Pump pulses make the pointer of our 0 to 1 MPa dial gauge flutter. We need a part in the inlet that damps them and still lets the pointer follow slow changes.

It sits in the gauge's brass socket, at the end of an inlet bore 3.2 mm across and 27 mm long. From there an M3 thread runs 5 mm further in, and a 2.5 mm passage leads on to the pressure element. The inlet is the only way to reach the part, and it must come out for cleaning and go back in.

It meets water, air and mineral oil. The gauge stands in surroundings of -60 to +60 °C. Surges reach 1.3 MPa, and a sharp one may act on one end of the part alone. One per gauge, 60,000 a year.

The part has to throttle the inlet, yet come out through a 3.2 mm bore. I make it an M3 grub screw, 4 mm long, which passes the bore with 0.1 mm to spare on each side and lies wholly in the 5 mm thread.

- **Hole:** 0.8 mm, about a tenth of the area of the 2.5 mm passage ((0.8/2.5)² = 0.10). Whether that damps enough is to be tested on a pulsing pump.
- **Key:** a 1.5 mm hexagon socket, 2 mm deep, faces the inlet. A 2 mm hexagon is 2.3 mm across its corners and would leave almost nothing under the thread, whose root is 2.4 mm. The socket also halves the length of the fine hole to 2 mm, which is easier to drill and to clear.
- **Load:** a surge pushes with at most 1.3 x π x 1.5² = 9 N, which is little for the thread.
- **Locking:** the screw is tightened against nothing, so the pulses could turn it out. It goes in with a little low-strength thread-locking compound on its thread, which the key can still break loose. After each cleaning it needs fresh compound, kept clear of the fine hole.

Brass C260 suits all three media. At this volume the blank is cold headed with its socket, then thread rolled and drilled.

The model, in build123d:

```python
"""Restrictor. An M3 grub screw whose fine hole damps pressure pulses; a hexagon key takes it out for cleaning."""

from build123d import *

RESTRICTOR_M = 3
RESTRICTOR_L = 4
KEY_AF = 1.5
KEY_L = 2
ORIFICE_D = 0.8
UP = (Align.CENTER, Align.CENTER, Align.MIN)

with BuildPart() as restrictor:
    Cylinder(RESTRICTOR_M / 2, RESTRICTOR_L, align=UP)
    with BuildSketch(Plane.XY.offset(RESTRICTOR_L)):
        RegularPolygon(KEY_AF / 2, 6, major_radius=False)
    extrude(amount=-KEY_L, mode=Mode.SUBTRACT)
    Hole(ORIFICE_D / 2)

result = restrictor.part
```
